- Job: the stiff inside of a can opener's handle, pressed onto a steel tang for good.
- Datum: the tang's start, on its centreline.
- The tang is 2.5 mm thick, 70 mm long and 11.4 mm wide, narrowing by 1° a side. On each edge it has 0.4 mm barbs at 21, 37 and 53 mm.
- Above the datum the lever bends away toward the opener's middle at about 45°, and must be able to enter the handle.
- A soft skin, 2 mm thick, is moulded over the part where the hand closes. The end toward the lever stays bare.
- The same piece serves both handles, one turned over.
- Load: a squeeze of up to 300 N, centred 68 mm from the datum.
- Washed by hand; water must not stay inside.
- Two per opener, 600,000 a year.

Barbs need a tough plastic to bite into, and PP is that, stands washing and moulds fast. The core is symmetrical front to back, so one mould serves both handles.

One tapered blade forms the bore. Only 1 mm lands along its edges touch the tang's faces. They are 2.4 mm apart for 2.5 mm of steel, which makes a tight press fit. Between the lands the bore opens up, which thickens the blade and thins the plastic. The bore's sides follow the tang's taper, so the barbs cut in only as the grip goes home. A 3 mm hole at the far end drains it.

The bare end is a collar with a scooped mouth, through which the lever enters, and a horn on the outer side. A pocket cores it out. Below a curved seam the body steps in by 2 mm, so the skin ends flush against an edge.

CAD program (CadQuery, mm):

```python
"""Grip core."""

from math import cos, radians, sin, tan
import cadquery as cq

PIVOT_HEIGHT = 134
DRAFT = 1
TANG_AT = (21.3, -27)
TANG_LEAN = 4
TANG_W = 11.4
TANG_TAPER = 1
GRIP_ROWS = [(-4, 11, 31.2, 10), (-10, 10, 31.3, 11), (-17, 9, 31.3, 12), (-24, 8.6, 30.5, 13), (-30, 9.4, 30.7, 13.5),
             (-36, 10.3, 31.5, 14), (-42, 11.2, 32.9, 14.5), (-49, 11.9, 33.7, 15), (-62, 13.3, 35, 15), (-77, 14.6, 36.2, 15),
             (-92, 15.5, 37, 15), (-106, 16.1, 37.6, 15), (-117, 16.4, 37.8, 15), (-124, 16.5, 37.9, 15), (-128, 16.5, 37.9, 15)]
HORN, HORN_TIP, RIM_EDGE, RIM_CROWN = (26.6, -6.8), 2.4, 1.6, (3, 9)
SCOOP = [(25.3, -15), (22.4, -24), (18, -26.9), (13, -24.6), (7, -22.5)]
SEAM = [(7, -30), (15.4, -35.6), (20, -36.9), (24.1, -35), (27.1, -29.8), (29.2, -23.3), (33, -18)]
RIDGE, RIDGE_CORNER = [(25.4, -8.5), (28, -8.5), (26, -27), (22.6, -26)], 0.8
RIDGE_T, SKIN_T, POCKET, POCKET_END = 5, 2, (11, 6.5), (8, -1.8, 0)
SLOT_START, SLOT_END, SLOT_T, SLOT_LAND, SLOT_ROOF, SLOT_SLOPE = -30, 102, 2.4, 1, (6.6, 4), 40
DRAIN_D, DRAIN_V = 3, -1.4


def tang_half(u):
    return TANG_W / 2 - u * tan(radians(TANG_TAPER))


def grip_body(inset):
    """The grip's oval body with its domed end, inset under the surface."""
    rows = [(y, (a + b) / 2, (b - a) / 2 - inset, t / 2 - inset) for y, a, b, t in GRIP_ROWS]
    y, x, half_w, half_t = rows[-1]
    dome = PIVOT_HEIGHT + y - inset
    rows += [(y - dome * sin(a), x, half_w * cos(a), half_t * cos(a)) for a in map(radians, range(19, 90, 16))]
    ovals = [
        cq.Wire.makeEllipse(half_t, half_w, cq.Vector(x, y, 0), cq.Vector(0, 1, 0), cq.Vector(0, 0, -1))
        for y, x, half_w, half_t in rows
    ]
    return cq.Workplane(obj=cq.Solid.makeLoft(ovals))


def below(curve, y):
    """The corners from the outer end of a curve across the grip, round the level y, to its inner end."""
    reach = 2 * HORN[0]
    return [(reach, curve[-1][1]), (reach, y), (0, y), (0, curve[0][1]), curve[0]]


def below_seam():
    outline = cq.Workplane("XY").spline(SEAM)
    for corner in below(SEAM, -PIVOT_HEIGHT - SKIN_T):
        outline = outline.lineTo(*corner)
    return outline.close().extrude(GRIP_ROWS[-1][3], both=True)


def mouth_rim():
    """The outline of the scooped mouth, with the horn's tip rounded."""
    curve = [*SCOOP[::-1], HORN]
    scoop = cq.Edge.makeSpline([cq.Vector(*p) for p in curve])

    def tip_centre(d):
        along = scoop.tangentAt(d)
        return scoop.positionAt(d) + cq.Vector(along.y, -along.x) * HORN_TIP

    # The tip's arc touches the scoop where its centre lies HORN_TIP under the top of the horn.
    low, high = 0.5, 1.0
    for _ in range(40):
        d = (low + high) / 2
        if tip_centre(d).y < HORN[1] - HORN_TIP:
            low = d
        else:
            high = d
    centre = tip_centre(d)
    start, end = scoop.positionAt(d), cq.Vector(centre.x, HORN[1])
    middle = centre + ((start - centre) + (end - centre)).normalized() * HORN_TIP

    sides = cq.Wire.makePolygon([end] + [cq.Vector(*p) for p in below(curve, 1.5 * SEAM[0][1])])
    return cq.Wire.assembleEdges([
        scoop.trim(scoop.paramAt(0), scoop.paramAt(d)),
        cq.Edge.makeThreePointArc(start, middle, end),
        *sides.Edges(),
    ])


def solid_core():
    drop, depth = RIM_CROWN
    rim = mouth_rim()

    # Collar: the scooped mouth and the horn, with a crowned rim, and a ridge inside the horn
    collar = cq.Workplane(obj=cq.Solid.makeLoft(
        [rim.moved(cq.Location((drop * abs(k), -drop * abs(k), depth * k))) for k in (-1, 0, 1)]
    )).intersect(grip_body(0))
    collar = (
        collar.faces().sort(lambda f: f.Area())[-1]
        .edges().filter(lambda e: e.BoundingBox().ymin > SEAM[1][1])
        .fillet(RIM_EDGE)
    )
    ridge = cq.Sketch().polygon([*RIDGE, RIDGE[0]]).vertices().fillet(RIDGE_CORNER)
    collar = collar.union(cq.Workplane("XY").placeSketch(ridge).extrude(RIDGE_T / 2, both=True))

    # Below the seam the core steps in under the skin.
    inner = grip_body(SKIN_T).intersect(below_seam().translate((0, SKIN_T / 2, 0)))
    return (
        collar.cut(below_seam())
        .union(inner)
        .translate((-TANG_AT[0], -TANG_AT[1], 0))
        .rotate((0, 0, 0), (0, 0, 1), 90 - TANG_LEAN)
    )


def tang_slot():
    """The tapered bore along x. Four lands grip the tang's faces; a pocket cores out the collar, and the end drains."""
    sections = []
    for u, height in zip((SLOT_START, SLOT_END), SLOT_ROOF):
        side, rise = tang_half(u), (height - SLOT_T) / 2
        land = side - SLOT_LAND
        roof = land - rise / tan(radians(SLOT_SLOPE))
        upper = [(side, SLOT_T / 2), (land, SLOT_T / 2), (roof, height / 2),
                 (-roof, height / 2), (-land, SLOT_T / 2), (-side, SLOT_T / 2)]
        lower = [(-y, -z) for y, z in upper]
        sections.append(cq.Wire.makePolygon([cq.Vector(u, y, z) for y, z in upper + lower], close=True))
    pocket = (
        cq.Workplane(cq.Plane(POCKET_END, (0, 1, 0), (-1, 0, 0)))
        .slot2D(*POCKET)
        .extrude(POCKET_END[0] - SLOT_START, taper=-DRAFT / 2)
    )
    drain = (
        cq.Workplane("YZ", origin=(SLOT_END, DRAIN_V, 0))
        .circle(DRAIN_D / 2)
        .extrude(3 * DRAIN_D, taper=DRAFT)
    )
    return cq.Workplane(obj=cq.Solid.makeLoft(sections, True)).union(pocket).union(drain)


result = solid_core().cut(tang_slot())
```
